Under the nose of a small camera drone, this piece carries a camera that tilts by hand. Datum: craft centre line x 0, nose −y, ground z 0, mm.

- It hangs from a flat face of the body at z 21, held by two 1.7 mm thread-forming screws from above at (±12.9, −52.9). The body steps down behind it at y −50.
- The camera turns on two pins, 3 across, on the axis y −57, z 14. The pins end at x ±8.8 and are laid in from above. Fingers of the body, 0.9 × 2.9, centred at x ±7.75, then close over them.
- The camera's drum is 12.9 wide. A rubber ring of 1 mm cord on each pin needs a gap of about 0.8 for friction.
- The lens ring, 14 across, swings down between the supports.
- At 45° down, a lug 6.4 from the axis must meet a stop about 5.75 behind it.
- The camera's ribbon, 6 wide, runs back from the drum at z 16.6 and turns up into the body at y −51. Its way must stay free.
- Need: 100,000 a year.

Two hollow cheeks hold the camera, joined by a low bridge behind it. ABS moulding gives both pin seats in one shot, so they stay in line.

The seats are 3.2 mm across and open upward, so the camera drops in and the core pulls straight out of them. The body's fingers shut them when the screws draw the chin up.

The cheeks are 14.2 mm apart at the top and part a little further down with the draft. At the pins that leaves about 0.77 mm beside the drum, which squeezes the 1 mm rings. It also lets the 14 mm lens ring through.

The bridge is about 1.2 mm thick with its front face about 5.75 mm behind the axis, so it doubles as the 45° stop. Walls are 1.1 mm. A square boss in each cheek takes the screw. The underside is at z 9.5.

Over the bridge, only the upper core can form the space between the cheeks. With the draft of the other walls they close in by 0.1 mm a side from z 15 up to z 21, and the core can't draw upward. So the cheeks' corners over the bridge open upward by 1° from z 15, behind a step of 0.02 mm. That takes 0.23 mm off them at the top and leaves 0.87 mm of wall.

The part in CadQuery (millimetres):

```python
"""Chin."""

import math
import cadquery as cq

DRAFT = 1.0  # walls
FINE_DRAFT = 0.8  # ribs, bosses and bores
PLAY = 0.1
BIG_PILOT = 1.35
BIG_BOSS = 3.6
THROAT_Y = -50
THROAT_Z = 21
JAW_Y = -61.5
CHIN_X, CHIN_BOTTOM, CHIN_SLOT, CHIN_WALL, CHIN_SCREW = 15.5, 9.5, 7.1, 1.1, (12.9, -52.9)
PIVOT_Y = -57
PIVOT_Z = 14
PIVOT_D = 3
PIVOT_END = 8.8
BRIDGE_Y = -50.65
BRIDGE_T = 1.15
BRIDGE_TOP = 15


def rise(angle):
    return math.tan(math.radians(angle))


def pilot(center, d, mouth, floor):
    """A drafted hole for a thread-forming screw, d across 2.5 under its mouth."""
    depth = mouth - floor
    bottom = d / 2 - (depth - 2.5) * rise(FINE_DRAFT)
    top = bottom + depth * rise(FINE_DRAFT)
    return cq.Workplane(obj=cq.Solid.makeCone(bottom, top, depth, cq.Vector(*center, floor)))


def rib(center, x, y, root, tip):
    """A drafted rib or slot, x by y at its tip and thicker toward its root."""
    more = 2 * abs(tip - root) * rise(FINE_DRAFT)
    return (
        cq.Workplane("XY", origin=(*center, root))
        .rect(x + more, y + more)
        .workplane(offset=tip - root)
        .rect(x, y)
        .loft(ruled=True)
    )


def cheeks(inset, radius, start, end):
    """Both cheeks, inset from their outline at start and drafted toward end."""
    back = THROAT_Y - 0.3
    middle, length = (JAW_Y + back) / 2, back - JAW_Y
    outline = (
        cq.Sketch()
        .rect(CHIN_X - CHIN_SLOT - 2 * inset, length - 2 * inset)
        .vertices()
        .fillet(radius)
    )
    cheek = (
        cq.Workplane("XY", origin=((CHIN_X + CHIN_SLOT) / 2, middle, start))
        .placeSketch(outline)
        .extrude(end - start, taper=DRAFT)
    )
    return cheek.union(cheek.mirror("YZ"))


# the mould's upper core over the bridge, where the cheeks open upward
inset = (THROAT_Z - BRIDGE_TOP) * rise(DRAFT) + 0.02  # of the cheeks at the bridge's top, and a small step
core = rib((0, BRIDGE_Y), 2 * CHIN_SLOT + 3.6, BRIDGE_T + 0.2, THROAT_Z, BRIDGE_TOP).cut(
    cheeks(inset, 1.5 - inset, BRIDGE_TOP, THROAT_Z + 1)
)

chin = cheeks(0, 1.5, THROAT_Z, CHIN_BOTTOM).faces("<Z").edges().chamfer(0.6)

# bridge between the cheeks
chin = chin.union(rib((0, BRIDGE_Y), 2 * CHIN_SLOT + 3.4, BRIDGE_T, BRIDGE_TOP, CHIN_BOTTOM + 0.8))
chin = chin.cut(core)
chin = chin.cut(cheeks(CHIN_WALL, 0.5, THROAT_Z, CHIN_BOTTOM + CHIN_WALL))

for s in (1, -1):
    screw = (s * CHIN_SCREW[0], CHIN_SCREW[1])
    chin = chin.union(rib(screw, BIG_BOSS, BIG_BOSS, CHIN_BOTTOM + CHIN_WALL - 0.2, THROAT_Z))
    chin = chin.cut(pilot(screw, BIG_PILOT, THROAT_Z, CHIN_BOTTOM + 2))

# seats of the camera's pins, open upward
wide = (PIVOT_D + 0.45) / 2
narrow = wide - (THROAT_Z - PIVOT_Z) * rise(1)
seats = (
    cq.Workplane("YZ")
    .moveTo(PIVOT_Y, PIVOT_Z)
    .circle(PIVOT_D / 2 + PLAY)
    .extrude(PIVOT_END + 0.2, both=True)
)
mouths = (
    cq.Workplane("YZ")
    .polyline(
        [
            (PIVOT_Y - narrow, PIVOT_Z),
            (PIVOT_Y + narrow, PIVOT_Z),
            (PIVOT_Y + wide, THROAT_Z),
            (PIVOT_Y - wide, THROAT_Z),
        ]
    )
    .close()
    .extrude(PIVOT_END + 0.2, both=True)
)
chin = chin.cut(seats.union(mouths))

result = chin
```
